A taped coil ring of about 180 g, 45.4 mm inside, 58.6 outside and 35.6 long, lies between two flat floors 37 mm apart in a plastic housing and must neither rattle nor press hard on its windings. This part fills the space at one end of the ring. At the floor, on the ring's axis, a central tube reaches out to a radius of 22.5 mm and the outer wall comes in to 29.5, both with a 0.4 mm root fillet. It has to stay put while the housing is closed over it; 100,000 are needed a year.

The free length is 37 - 35.6 = 1.4 mm, or 0.7 at each end. A 1 mm foam pad is squeezed by 30 % there, which takes up the ring's tolerance with a soft, even pressure on the tape.

It is a plain ring, 46 mm inside and 58 outside. At radii of 23 and 29 mm it clears the root fillets at both walls, so it lies flat on the floor. The 6 mm web is wide enough to handle and to cut cleanly on a steel-rule die, which is a cheap tool for a flat shape. Self-adhesive foam keeps the pad in place while the housing is closed.

CAD program (CadQuery, mm):

```python
"""Pad. Holds the wound ring from each end."""

import cadquery as cq

PAD_ID, PAD_OD, PAD_T = 46, 58, 1  # squeezed by 30 %

result = (
    cq.Workplane("XY")
    .circle(PAD_OD / 2)
    .circle(PAD_ID / 2)
    .extrude(PAD_T)
)
```
